Each of the four motors in a toy quadcopter stands in a sleeve that is open on top. Your part holds the motor in, centres its upper end and lets its heat out.

Take the sleeve's top as z 0, in mm. The sleeve is 9 in diameter. The motor's can is 7 in diameter and ends at z 4; a bush 2.5 in diameter stands 0.6 above that, round the turning shaft. The propeller's hub begins at z 5.6. The sleeve has four nubs at 45° to the arm, 0.8 wide and 0.4 proud. They run from z 0 down to z -2.7, sloped on top and square below.

If the toy lands upside down at 150 g, motor and propeller pull upward with 4.4 N. It must go on by hand, without tools or glue. That makes 240,000 pieces a year.

Snapping over the nubs needs a plastic that springs, and 240,000 a year need a cheap tool. That means polypropylene, injection moulded in a mould without slides.

The cap is a 9 mm cup, 4.9 mm high, which leaves 0.7 mm under the propeller. Its bore closes to 6.9 mm for the last 2 mm, so it presses on the can and centres it. The hole in its roof is 3.6 mm, clear of the bush.

Four lugs, 2.7 mm wide and 0.8 mm thick, reach 3.8 mm down the sleeve. Each has a 1.1 mm slot with a bar across its lower end. The bar rides over the nub, springing out about 0.3 mm, and catches under its square end. Four lugs share the 4.4 N, 1.1 N each.

Four windows let heat out. They and the lugs' slots open upward, so the two halves of the mould can form them.

The model, in CadQuery:

```python
"""Motor cap. Pushed over the motor's top. Four lugs centre it on the sleeve, snap over its nubs and hold the motor in."""

import math
import cadquery as cq

WALL, DRAFT, BOSS_DRAFT, LEAD_IN = 0.9, 0.5, 0.7, 0.4
SLEEVE_D = 9
SLEEVE_CHAMFER = 0.6
SLOT_W = 1.8
SLOT_R = 3.3
SHUT_OFF = 3
CAP_H, CAP_HOLE_D, CAP_WINDOW_Z = 4.9, 3.6, 1.4
LUG_W, LUG_T, LUG_BELOW, LUG_ABOVE, LUG_PLAY = 2.7, 0.8, 3.8, 1.8, 0.05
EYE_W, EYE_BELOW = 1.1, 2.9  # the slot in a lug
NUB_PROUD = 0.4
MOTOR_D = 7
MOTOR_PRESS = 0.1
MOTOR_LAND = 2


def slope(angle):
    return math.tan(math.radians(angle))


def taper(height):
    """What draft adds to the radius of a boss or core pin."""
    return height * slope(BOSS_DRAFT)


def four(body, start=0):
    """The body four times round the z axis."""
    return [body.rotate((0, 0, 0), (0, 0, 1), start + 90 * i) for i in range(4)]


def slot_blade(length):
    """A slot in the wall round a motor, from its closed end along z. It leans inward, for the mould to shut on."""
    lean = length * slope(SHUT_OFF)
    depth = SLEEVE_D / 2 - SLOT_R + 0.3
    return (
        cq.Workplane("XY")
        .moveTo(SLOT_R, 0)
        .rect(depth, SLOT_W, centered=(False, True))
        .workplane(offset=length)
        .moveTo(SLOT_R - lean, 0)
        .rect(depth + 2 * lean, SLOT_W + lean / 2, centered=(False, True))
        .loft(combine=True)
    )


def cap_windows():
    return four(slot_blade(CAP_H - CAP_WINDOW_Z + 1).translate((0, 0, CAP_WINDOW_Z)))


def cap_bore():
    r, roof = (MOTOR_D - MOTOR_PRESS) / 2, CAP_H - WALL
    return (
        cq.Workplane("XZ")
        .polyline([
            (0, 0), (r + LEAD_IN / 2, 0), (r + 0.03, LEAD_IN), (r, roof - MOTOR_LAND), (r, roof),
            (CAP_HOLE_D / 2, roof), (CAP_HOLE_D / 2, CAP_H), (0, CAP_H),
        ])
        .close()
        .revolve(360, (0, 0, 0), (0, 1, 0))
    )


def lug_eyes():
    """Open upward and outward, so that the mould needs no slide."""
    height = EYE_BELOW + CAP_H
    draft = height * slope(DRAFT)
    x = SLEEVE_D / 2 - LUG_PLAY
    eye = (
        cq.Workplane("XY", origin=(0, 0, -EYE_BELOW))
        .moveTo(x, 0)
        .rect(2 * LUG_T, EYE_W, centered=(False, True))
        .workplane(offset=height)
        .moveTo(x - draft, 0)
        .rect(2 * LUG_T + 2 * draft, EYE_W + 2 * draft, centered=(False, True))
        .loft(combine=True)
    )
    return four(eye, 45)


cap = cq.Workplane(obj=cq.Solid.makeCone(SLEEVE_D / 2, SLEEVE_D / 2 - taper(CAP_H), CAP_H))
cap = cap.faces(">Z").edges().fillet(SLEEVE_CHAMFER)

inner = SLEEVE_D / 2 + LUG_PLAY
lug_foot = (
    cq.Workplane("XY")
    .moveTo(inner + LUG_T / 2, 0)
    .rect(LUG_T, LUG_W)
    .extrude(-LUG_BELOW, taper=DRAFT)
    .faces("<Z").edges("<X").chamfer(NUB_PROUD / 2)
)
lug_root = (
    cq.Workplane("XY")
    .moveTo(inner - WALL / 2, 0)
    .rect(LUG_T + WALL / 2, LUG_W, centered=(False, True))
    .extrude(LUG_ABOVE, taper=2 * DRAFT)
    .faces(">Z").edges(">X").chamfer(LUG_T)
)
for lug in four(lug_foot.union(lug_root), 45):
    cap = cap.union(lug)

for tool in [cap_bore(), *cap_windows(), *lug_eyes()]:
    cap = cap.cut(tool)

result = cap
```
